This is the sliding half of a magnifier's adjustable handle, with a finger ring on its end. 200 a year.

Datum: Z along the handle, from the closed foot of a tube 31.5 mm long.

- The tube is stainless steel with a 3.0 mm bore. A vent at Z = 0.8 to 1.6 must stay behind the seal.
- A fixed key, 5.02 mm long and 1.22 mm wide, centred at Z = 27, reaches in from -X to 0.7 mm from the axis. It must stop the stem at both ends of 20 mm of travel and keep it from turning.
- An O-ring of 1.8 mm bore and 0.7 mm cord brakes the slide. It must never reach the key.
- The ring is 2 mm wire lying in the YZ plane, fixed for good. Pushed in, it stays at least 5 mm from the tube's mouth.
- A tug of 50 N on the ring must do no harm.

A stem of 2.9 mm slides in the 3 mm bore. I use drawn nickel silver rod, because steel on steel tends to pick up. Soldering the ring softens the end, but the stresses are low.

Pushed in, it starts 0.5 mm from the tube's foot. At 37.5 mm long it shows 6.5 mm, and the ring's wire starts 6 mm from the mouth. The O-ring's groove is 1.85 mm across and 1 mm wide, centred 2 mm from the inner end. The seal therefore runs from Z = 2.5 to 22.5, past the vent and short of the key.

The keyway is 25.02 mm long, the key plus 20 mm, so its ends are the stops. It is 1.25 mm wide and its floor is 0.1 mm clear of the key. At 50 N its end bears on the key with about 55 MPa, and 1.5 mm of metal stands between it and the O-ring's groove.

A round seat 0.5 mm deep across the outer end takes the wire. The rod is faced and grooved on the lathe, then milled.

The model, in FreeCAD:

```python
"""Stem. O-ring groove at the inner end, keyway on -X, seat for the ring across the outer end.

Z = 0 is the stem's inner end, which lies 0.5 mm from the tube's foot when pushed in.
"""

import FreeCAD as App
import Part
from FreeCAD import Vector

EDGE = 0.1  # broken edges
TUBE_L = 31.5
STEM_D, STEM_OUT = 2.9, 6.5
WIRE_D = 2
RING_SEAT = 0.5
STEM_L, TRAVEL = 37.5, 20  # the stem draws out of the tube
KEY_L = 5
KEY_TIGHT = 0.02
KEY_BACK = 4.5
GROOVE_W, GROOVE_FLOOR = 1.25, 0.6  # the stem's keyway
GLAND_D, GLAND_W, GLAND_AT = 1.85, 1, 2  # the O-ring's groove squeezes it by 18%
TAIL = TUBE_L + STEM_OUT - STEM_L  # from the tube's foot to the stem's inner end, pushed in
KEY_AT = TUBE_L - KEY_BACK
GROOVE_AT = KEY_AT - TAIL - TRAVEL / 2

stem = Part.makeCylinder(STEM_D / 2, STEM_L)
stem = stem.makeChamfer(2 * EDGE, [e for e in stem.Edges if e.BoundBox.ZMax < EDGE])

gland_foot = Vector(0, 0, GLAND_AT - GLAND_W / 2)
gland = Part.makeCylinder(STEM_D, GLAND_W, gland_foot).cut(
    Part.makeCylinder(GLAND_D / 2, GLAND_W, gland_foot)
)

x, r = -GROOVE_FLOOR, GROOVE_W / 2
half = (TRAVEL + KEY_L + KEY_TIGHT) / 2
top, bottom = GROOVE_AT + half, GROOVE_AT - half
a, b = Vector(x, r, top - r), Vector(x, -r, top - r)
c, d = Vector(x, -r, bottom + r), Vector(x, r, bottom + r)
outline = Part.Wire(
    [
        Part.Arc(a, Vector(x, 0, top), b).toShape(),
        Part.LineSegment(b, c).toShape(),
        Part.Arc(c, Vector(x, 0, bottom), d).toShape(),
        Part.LineSegment(d, a).toShape(),
    ]
)
keyway = Part.Face(outline).extrude(Vector(-STEM_D, 0, 0))

ring_seat = Part.makeCylinder(
    WIRE_D / 2,
    2 * STEM_D,
    Vector(0, -STEM_D, STEM_L - RING_SEAT + WIRE_D / 2),
    Vector(0, 1, 0),
)

result = stem.cut(gland).cut(keyway).cut(ring_seat)
Part.show(result)
```
